A robot arm turns on a reducer whose fixed carrier has to be held above a cast base. Heights count from the base's seat, which lies 40 mm deep in a 540 mm bore and is open inside 430 mm. The seat has sixteen M16 threads on a 492 mm circle, the first 11.25° from the front, and two 12 mm dowels at 90° and 270°. The carrier's foot, 300 mm across, stands at 81 mm, with twelve M16 threads on a 240 mm circle from 15°, screwed from below. Its oil hole, at 120 mm radius in front and with an O-ring round it in the foot, must drain to a plug within reach. A 120 mm cable pipe passes through the middle, and its 138 x 3.7 mm flange is caught under the carrier. The turning case begins at 88 mm. Expect 23 kN m of tilting and 7.8 kN m of torque, in foundry spray. We need 400 a year.

The part has to step inward and upward from a wide screw circle to a narrow one, with an open middle. I cast it in ductile iron over a core: a flange, a short neck, and a web across the top. Turned from solid, most of the metal would become chips.

Tilting pulls the most loaded inner screw with 2 × 23 / (12 × 0.12) = 32 kN and the most loaded outer one with 12 kN, well under an M16's preload. Both sets clamp 30 mm of iron. The outer heads sit in spot faces, and a ring under the web is milled for the inner ones.

The carrier drops into a 300 mm recess 5 mm deep. The neck ends at 86 mm, 2 mm below the turning case. The spigot has 0.3 mm of play in the base, so the reamed dowel holes do the locating. An 8.5 mm drilling goes down from the carrier's oil hole and meets another from a G1/2 plug on the front of the neck.

Four 8.5 mm tooling holes go right through the flange on a 416 mm circle, inside the seat. Left open, they would let spray drip into the base, so each is tapped M10 from above, 20 mm deep, and shut with an M10 x 16 set screw in thread sealant. The flange is 37 mm thick there, and 8.5 mm is already the drill for that thread.

The part in CadQuery (millimetres):

```python
"""Turret hub. The base's seat lies at z = 150, and x points to the front."""

import math
import cadquery as cq

STOCK = 4  # left on a casting where it is machined
DOWEL_FIT = 0.02  # a dowel's hole is so much smaller in the piece that keeps it, and larger in the other
PLAY = 0.06  # off the diameter of a spigot or a running shaft
G_HALF = 20.955  # pipe threads, ISO 228
SPOT = 2  # depth of the spot face on which a plug seals
PITCH = {G_HALF: 1.814}
TAP_DRILL = {10: 8.5, G_HALF: 19}
CLEARANCE = {16: 17.5}

DRUM_TOP = 190
HUB_SEAT, HUB_D, HUB_TOP = 150, 540, 195
HUB_BOLT_R = 246
PIPE_D = 120
DRAIN_Z = 216
CARRIER_Z = 231
CARRIER_D = 300
HUB_BOSS = 190
NECK_TOP = 236
PIPE_FLANGE, PIPE_FLANGE_T = 138, 4  # caught between hub and carrier; the 4 is its recess, 0.3 deeper than the flange so that the carrier seats on the hub
OIL_D = 8.5


def half_section(*points):
    """A closed half section from its corners (radius, level, corner radius); the first corner is sharp."""
    line = cq.Workplane("XZ").moveTo(*points[0][:2])
    for before, (u, v, *radius), after in zip(points, points[1:], points[2:] + points[:1]):
        if radius:
            corner = cq.Vector(u, v)
            back = (cq.Vector(*before[:2]) - corner).normalized()
            on = (cq.Vector(*after[:2]) - corner).normalized()
            reach = radius[0] / math.tan(back.getAngle(on) / 2)
            start, end = corner + back * reach, corner + on * reach
            line = line.lineTo(start.x, start.y).tangentArcPoint((end.x, end.y), relative=False)
        else:
            line = line.lineTo(u, v)
    return line.close()


def level(z):
    return cq.Workplane("XY", origin=(0, 0, z))


# The casting, with a boss for the drain plug on its neck
low, rim, web = HUB_SEAT - STOCK, HUB_D / 2 + STOCK, CARRIER_Z - 33
skin = half_section(
    (226, low), (rim, low), (rim - 1, HUB_TOP), (196, HUB_TOP, 4), (195, NECK_TOP, 3), (56, NECK_TOP),
    (55, HUB_BOSS), (80, HUB_BOSS, 3), (82, web, 3), (158, web, 10), (164, 158, 8), (222, 158, 3),
).revolve(360, (0, 0, 0), (0, 1, 0))

boss_foot = cq.Sketch().rect(17, 38).vertices().fillet(3)
boss_end = cq.Sketch().rect(17, 36).vertices().fillet(3)
plug_boss = (
    cq.Workplane("XY", origin=(188.5, 0, HUB_TOP - 5))
    .placeSketch(boss_foot, boss_end.moved(cq.Location((0, 0, NECK_TOP - 3 - (HUB_TOP - 5)))))
    .loft(ruled=True)
)

# The seat on the base, and the spigot with its lead
spigot_r = (HUB_D - 5 * PLAY) / 2
base_seat = (
    cq.Workplane("XZ")
    .polyline([
        (0, HUB_SEAT), (spigot_r - 1, HUB_SEAT), (spigot_r, HUB_SEAT + 1), (spigot_r, DRUM_TOP + 1),
        (HUB_D / 2 + 20, DRUM_TOP + 1), (HUB_D / 2 + 20, low - 2), (0, low - 2),
    ])
    .close()
    .revolve(360, (0, 0, 0), (0, 1, 0))
)

# The bore for the pipe, the recess for its flange and the carrier's seat
flange_z = CARRIER_Z - PIPE_FLANGE_T
carrier_seat = (
    cq.Workplane("XZ")
    .polyline([
        (0, HUB_BOSS - 1), (PIPE_D / 2, HUB_BOSS - 1), (PIPE_D / 2, flange_z - 1), (PIPE_D / 2 + 1, flange_z),
        (PIPE_FLANGE / 2 + 1, flange_z), (PIPE_FLANGE / 2 + 1, CARRIER_Z), (CARRIER_D / 2, CARRIER_Z),
        (CARRIER_D / 2, NECK_TOP - 1), (CARRIER_D / 2 + 2, NECK_TOP + 1), (0, NECK_TOP + 1),
    ])
    .close()
    .revolve(360, (0, 0, 0), (0, 1, 0))
)

# The face under the web on which the carrier's screws bear
screw_face = level(CARRIER_Z - 36).circle(136).circle(104).extrude(6)

# The plug's spot face and thread, and the drilling that reaches on into the oil
thread, tap_r, oil_r = 15, TAP_DRILL[G_HALF] / 2, OIL_D / 2
tap_depth = thread + 2 * PITCH[G_HALF]
oil_port = (
    cq.Workplane("XY", origin=(197 - SPOT, 0, DRAIN_Z))
    .polyline([
        (SPOT + 1, 0), (SPOT + 1, 15.5), (0, 15.5), (0, G_HALF / 2), (-thread, G_HALF / 2), (-thread, tap_r),
        (-tap_depth, tap_r), (-tap_depth - 0.6 * (tap_r - oil_r), oil_r), (-80, oil_r), (-80 - 0.6 * oil_r, 0),
    ])
    .close()
    .revolve(360, (0, 0, 0), (1, 0, 0))
)

# the oil leaves the carrier between two screws, and runs out to the hub's plug
drain_depth = CARRIER_Z - DRAIN_Z
drain = (
    cq.Workplane("XZ", origin=(120, 0, CARRIER_Z))
    .polyline([(0, 0), (oil_r, 0), (oil_r, -drain_depth), (0, -drain_depth - 0.6 * oil_r)])
    .close()
    .revolve(360, (0, 0, 0), (0, 1, 0))
)

hub = (
    skin.union(plug_boss)
    .cut(base_seat)
    .cut(carrier_seat)
    .cut(screw_face)
    .cut(oil_port)
    .cut(drain)
)

# Screws into the base, under spot faces
hub = (
    hub.copyWorkplane(level(HUB_TOP))
    .polarArray(HUB_BOLT_R, 11.25, 360, 16)
    .cboreHole(CLEARANCE[16], 28, HUB_TOP - HUB_SEAT - 30)
)

# M10 x 16 set screws in sealant shut them against spray
hub = (
    hub.copyWorkplane(level(HUB_TOP))
    .polarArray(208, 45, 360, 4)
    .cboreHole(TAP_DRILL[10], 10, 20)
)

# Screws into the carrier
hub = (
    hub.copyWorkplane(level(CARRIER_Z))
    .polarArray(120, 15, 360, 12)
    .hole(CLEARANCE[16])
)

# Dowels, reamed from the seat
dowel_d = 12 + DOWEL_FIT
hub = (
    hub.copyWorkplane(cq.Workplane(cq.Plane((0, 0, HUB_SEAT), (1, 0, 0), (0, 0, -1))))
    .pushPoints([(0, HUB_BOLT_R), (0, -HUB_BOLT_R)])
    .cskHole(dowel_d, dowel_d + 1, 90)
)

result = hub
```
